This tray is the lower half of a pump cassette. It holds eight tubes at their tips and hooks into the pump by hand. From the middle of the rotor's axis, x is forward, y right, z up.

- The pump's side plates are 94 mm apart. Their slots, 5 mm deep, are open to the right, end at y 38 and have their tops at z -7.5. The rear slot is 8 mm high, the front one 7. The tray must fit one way only.
- A sprung ball clicks into it in the rear slot, at y 47.
- Tubes of 2.3 mm enter from the left at z -11.85, x ±6.5, 15.5, 24.5 and 33.5. Their anchors (7 wide, 12 long) stand at z -19. Together they pull left with 29 N.
- Two 0.8 mm wires enter from the left at the same height, at x ±45.5. Each ends behind the left wall in a sleeve 2.2 mm thick and 3 mm long.
- Eight 2.4 mm tips, pitch 9, point down at y 68.5.
- A lid like a cap, 1.5 mm thick, covers it up to z -0.5. Four 2.2 x 9.5 mm tapping screws hold it, at x ±41, y 46 and 68.
- Autoclave: 121 °C, 20 minutes.
- 1,000 a year.

Steam at 121 °C and a steady pull rule out most cheap plastics. Polypropylene with 30% glass does not swell in steam and stays stiffer than plain PP when hot; whether it warps is to be tested. With this many notches and holes, moulding pays at 1,000 a year.

The tray is 93 mm long, 0.5 mm clear of each side plate, with walls of 1.5 mm. Each anchor leans on the left wall beside its tube's notch, with 29 / 8 = 3.6 N. The notches are open to the rim: tubes and wires are laid in from above, and the mould needs no slides for them.

Two tabs carry the pull into the slots' ends. The rear one is 7.6 mm high and the front one 6.6 mm, so a tray turned round does not enter the 7 mm slot. Their noses are chamfered by 1.2 mm to find the slots, and they are hollow, so that thick plastic does not sink. An upright groove in the rear tab takes the ball.

The tips pass through 2.6 mm holes in the floor. Four bosses rise above the rim to the lid's underside and take its screws.

The model, in FreeCAD:

```python
"""Lower housing."""

import math

import FreeCAD as App
import Part
from FreeCAD import Vector

SIDES = (-1, 1)
DRAFT = 1
CHANNEL_Y = -16
PUMP_AT = (40, -83, 150)
SPAN = 94
SLOT_DEPTH = 5
LOWER_SLOT = (38, -15.5)
SLOT_KEY = 1  # the lower front slot and its tab are this much thinner, so the cassette goes in one way only
DISC_X = 3
NEEDLE_D = 2
NEEDLE_R = 11
DETENT_Y = 47
TIPS = [(k - 3.5) * 9 for k in range(8)]  # pitch 9
LANE_SHIFT = 2  # over the rotor the tubes run in two groups, clear of the middle disc
LANES = [x + LANE_SHIFT * (1 if x > 0 else -1) for x in TIPS]
TIP_Y = CHANNEL_Y + 1.5 - PUMP_AT[1]
TUBE_D = 2.3
TUBE_BORE = 1.3
WIRE_X = (SPAN - DISC_X) / 2
WRAP_R = NEEDLE_R + NEEDLE_D / 2 + TUBE_D / 2 - TUBE_BORE  # on a needle the bore is pinched shut
SHELL_T, SHELL_L, TAB_L, TAB_H, TAB_LEAD = 1.5, 93, 14, 7.6, 1.2
ANCHOR_TUBE = 7.15
LOWER_Y = (38, 75)
LOWER_TOP = -0.5
LOWER_FLOOR = -WRAP_R - ANCHOR_TUBE
LOWER_RIM = LOWER_SLOT[1] + TAB_H
LOWER_SCREWS = [(s * 41, y) for s in SIDES for y in (46, 68)]


def both(size):
    return -size / 2, size / 2


def outline(x, y, z, r):
    """A level rectangle between the given limits, with corners of radius r."""
    if not r:
        corners = [(x[1], y[1]), (x[0], y[1]), (x[0], y[0]), (x[1], y[0]), (x[1], y[1])]
        return Part.makePolygon([Vector(u, v, z) for u, v in corners])
    centres = [(x[1] - r, y[1] - r), (x[0] + r, y[1] - r), (x[0] + r, y[0] + r), (x[1] - r, y[0] + r)]
    arcs = [Part.makeCircle(r, Vector(u, v, z), Vector(0, 0, 1), 90 * i, 90 * (i + 1)) for i, (u, v) in enumerate(centres)]
    edges = []
    for i, arc in enumerate(arcs):
        following = arcs[(i + 1) % 4]
        edges += [arc, Part.makeLine(arc.valueAt(arc.LastParameter), following.valueAt(following.FirstParameter))]
    return Part.Wire(edges)


def slab(x, y, z, r=0, taper=0):
    """A block between the given limits, with upright corners of radius r; it narrows from z[0] to z[1] by taper."""
    inset = abs(z[1] - z[0]) * math.tan(math.radians(taper))
    start = outline(x, y, z[0], r)
    end = outline((x[0] + inset, x[1] - inset), (y[0] + inset, y[1] - inset), z[1], r - inset if r else 0)
    loft = Part.makeLoft([start, end], True, True)
    # true planes for the flat sides, so that flush faces merge
    faces = [Part.Face(f.OuterWire.copy()) if f.OuterWire.findPlane() else f for f in loft.Faces]
    skin = Part.makeCompound(faces)
    skin.sewShape()
    return Part.makeSolid(skin.Shells[0])


def rod(place, d, z, d_end=None):
    """A cylinder or cone from z[0] to z[1] at the given place."""
    base = Vector(place[0], place[1], z[0])
    way = Vector(0, 0, 1 if z[1] > z[0] else -1)
    if d_end:
        return Part.makeCone(d / 2, d_end / 2, abs(z[1] - z[0]), base, way)
    return Part.makeCylinder(d / 2, abs(z[1] - z[0]), base, way)


def shell(y, rim, end, wall=0):
    """The outside of a tray or cap from its rim to its closed end; with a wall, its inside."""
    return slab(both(SHELL_L - 2 * wall), (y[0] + wall, y[1] - wall), (rim, end + wall * (1 if end < rim else -1)), 2.5 - wall, DRAFT)


def notches(y, spots, width, rim, depth):
    """Slots in a wall, open to the rim and round about each spot."""
    slots = []
    for u, z in spots:
        left = Vector(u - width / 2, y - depth, z)
        right = Vector(u + width / 2, y - depth, z)
        arc = Part.Arc(left, Vector(u, y - depth, z - width / 2), right).toShape()
        sides = Part.makePolygon([
            right,
            Vector(u + width / 2 + 0.1, y - depth, rim),
            Vector(u - width / 2 - 0.1, y - depth, rim),
            left,
        ])
        slots.append(Part.Face(Part.Wire([arc] + sides.Edges)).extrude(Vector(0, 2 * depth, 0)))
    return slots


def tray_body(y, floor, rim, key=0):
    """A cassette half's outside, with the tabs that hook into the pump's slots; the edges of their noses are chamfered."""
    body = shell(y, rim, floor - SHELL_T)
    for s in SIDES:
        ear = slab(sorted((s * (SHELL_L / 2 - 5), s * (SPAN / 2 + SLOT_DEPTH - 0.2))), (y[0], y[0] + TAB_L), (rim, rim - TAB_H + key * (s > 0)), taper=DRAFT)
        nose = min(ear.Faces, key=lambda f: f.CenterOfMass.y)
        body = body.fuse(ear.makeChamfer(TAB_LEAD, nose.Edges)).removeSplitter()
    return body


def tray(y, floor, rim, screws, boss_top, key=0):
    part = tray_body(y, floor, rim, key)
    part = part.cut(shell(y, rim, floor - SHELL_T, SHELL_T)).removeSplitter()
    for s in SIDES:
        pocket = slab(sorted((s * (SHELL_L / 2 - 4), s * (SHELL_L / 2 + 3))), (y[0] + SHELL_T, y[0] + TAB_L - SHELL_T), (rim, rim - TAB_H + key + SHELL_T), 0.5, DRAFT)
        part = part.cut(pocket).removeSplitter()
    part = part.cut(notches(y[0], [(x, floor + ANCHOR_TUBE) for x in LANES], TUBE_D + 0.1, rim, 2))
    part = part.cut(notches(y[0], [(s * WIRE_X, floor + ANCHOR_TUBE) for s in SIDES], 1, rim, 2))  # in line with the gaps outside the end discs; the limiting wires' sleeves lie behind them
    part = part.fuse([rod(p, 5, (floor, boss_top), 4.5) for p in screws]).removeSplitter()
    return part.cut([rod(p, 1.8, (boss_top, max(floor, boss_top - 10)), 1.6) for p in screws])


housing = tray(LOWER_Y, LOWER_FLOOR, LOWER_RIM, LOWER_SCREWS, LOWER_TOP - SHELL_T, SLOT_KEY)
housing = housing.cut([rod((x, TIP_Y), 2.6, (LOWER_FLOOR, LOWER_FLOOR - SHELL_T)) for x in TIPS])
# groove for the ball plunger
housing = housing.cut(rod((-SPAN / 2 - SLOT_DEPTH - 0.3, DETENT_Y), 2.8, (LOWER_RIM, LOWER_RIM - TAB_H), 2.6))

result = housing.removeSplitter()
Part.show(result)
```
